- The pin joins a crank to the ball of a rod end.
- Datum: the crank's front face. The crank is 20 mm thick, with a 16 H7 hole through it, chamfered 0.5 mm at the front, and about 40 mm of free room behind.
- The ball has a 12 mm bore, chamfered 0.5 mm at both ends, and is 22 mm wide. Its centre must stand 34 mm in front of the face.
- The rod end's head, 35 mm across and 10 wide, has to tilt up to 32° either way.
- Load across the pin at the ball: 2.6 kN rated, 4.1 peak and 7.1 when a brake holds, in both directions.
- It must not work loose, and must come out with hand tools.
- 360 a year, for use indoors.

A load 34 mm off the crank tries to rock the pin: 7.1 kN × 34 mm = 240 N m under the brake. A 32 mm collar and an M16 x 1.5 nut resist it. The nut is of class 10, with a nylon insert against working loose, and is tightened to 170 N m. With 65 kN of clamp, the collar, which bears from the chamfer's 17 mm outward, lifts only at 65 × (32² + 17²) / (8 × 32) = 333 N m. The shank fits the hole over 14 mm and takes the shear.

From the collar a cone narrows to 15 mm at the ball, which leaves the rod end's head room to tilt. The journal is 11.98 mm across. At peak load its root sees 4.1 kN × 11 mm / 169 mm³ = 267 MPa before any help from the clamped ball, so I choose quenched and tempered 42CrMo4 and would test its fatigue life.

The journal ends 0.3 mm inside the ball's far face, so that an M8 screw in its end clamps the ball. This must be a pan head screw with a 16 mm head, as the usual 13 mm head finds no seat round the chamfered bore, and it gets medium threadlocker. A 27 mm hexagon on the collar takes a spanner while the nut is tightened. The pin is turned, milled and blackened.

The model, in CadQuery:

```python
"""Crank pin. One piece of quenched and tempered bar, with z = 0 on the crank's face. The shank fits a 16 H7 hole and takes the shear;
its M16 x 1.5 nut gives 65 kN, which holds the collar down to 330 N m against 240 under the brake. A spanner holds the pin by the collar's hexagon."""

import cadquery as cq

PITCH = {2: 0.4, 3: 0.5, 4: 0.7, 5: 0.8, 6: 1, 8: 1.25, 10: 1.5, 12: 1.75, 16: 1.5, 17: 1, 20: 1.5}
EDGE_BREAK = 0.5
PIN_D = 12
BALL_W = 22
PIN_REACH, COLLAR_D, COLLAR_L, PIN_PLAY = 34, 32, 8, 0.02  # the crank pin holds the ball's centre this far off the crank
PIN_FLATS, PIN_LAND = 27, 1.5  # an ISO 272 hexagon on the collar, over a round seat
SHANK_D, SHANK_FIT, SHANK_L, SHANK_RELIEF = 16, 14, 43, 13.7
PIN_SCREW_D, PIN_TAP_L, PIN_DRILL_L, PIN_FILLET = 8, 14, 16, 0.4
PIN_SEAT, PIN_TIP = PIN_REACH - BALL_W / 2, PIN_REACH + BALL_W / 2 - 0.3
SPACER_NECK = 15
ROD_CHAMFER = 1.2
RELIEF_W = 4

shank, relief, journal = (SHANK_D - PIN_PLAY) / 2, SHANK_RELIEF / 2, (PIN_D - PIN_PLAY) / 2
part = (
    cq.Workplane("XZ")
    .moveTo(0, -SHANK_L)
    .lineTo(SHANK_D / 2 - ROD_CHAMFER, -SHANK_L)
    .lineTo(SHANK_D / 2, ROD_CHAMFER - SHANK_L)
    .lineTo(SHANK_D / 2, -SHANK_FIT - RELIEF_W)
    .lineTo(relief, -SHANK_FIT - RELIEF_W)
    .lineTo(relief, -SHANK_FIT)
    .lineTo(shank, -SHANK_FIT)
    .lineTo(shank, -PIN_FILLET)
    .tangentArcPoint((shank + PIN_FILLET, 0), relative=False)
    .lineTo(COLLAR_D / 2, 0)
    .lineTo(COLLAR_D / 2, COLLAR_L)
    .lineTo(SPACER_NECK / 2, PIN_SEAT)
    .lineTo(journal + PIN_FILLET, PIN_SEAT)
    .tangentArcPoint((journal, PIN_SEAT + PIN_FILLET), relative=False)
    .lineTo(journal, PIN_TIP - EDGE_BREAK)
    .lineTo(journal - EDGE_BREAK, PIN_TIP)
    .lineTo(0, PIN_TIP)
    .close()
    .revolve(360, (0, 0, 0), (0, 1, 0))
)

flats = (
    cq.Workplane("XY", origin=(0, 0, PIN_LAND))
    .circle(COLLAR_D)
    .polygon(6, PIN_FLATS, circumscribed=True)
    .extrude(PIN_SEAT)
    .rotate((0, 0, 0), (0, 0, 1), 30)
)

result = (
    part.cut(flats)
    .faces(">Z").workplane().hole(PIN_SCREW_D, PIN_TAP_L)  # M8
    .faces(">Z").workplane().hole(PIN_SCREW_D - PITCH[PIN_SCREW_D], PIN_DRILL_L)
)
```
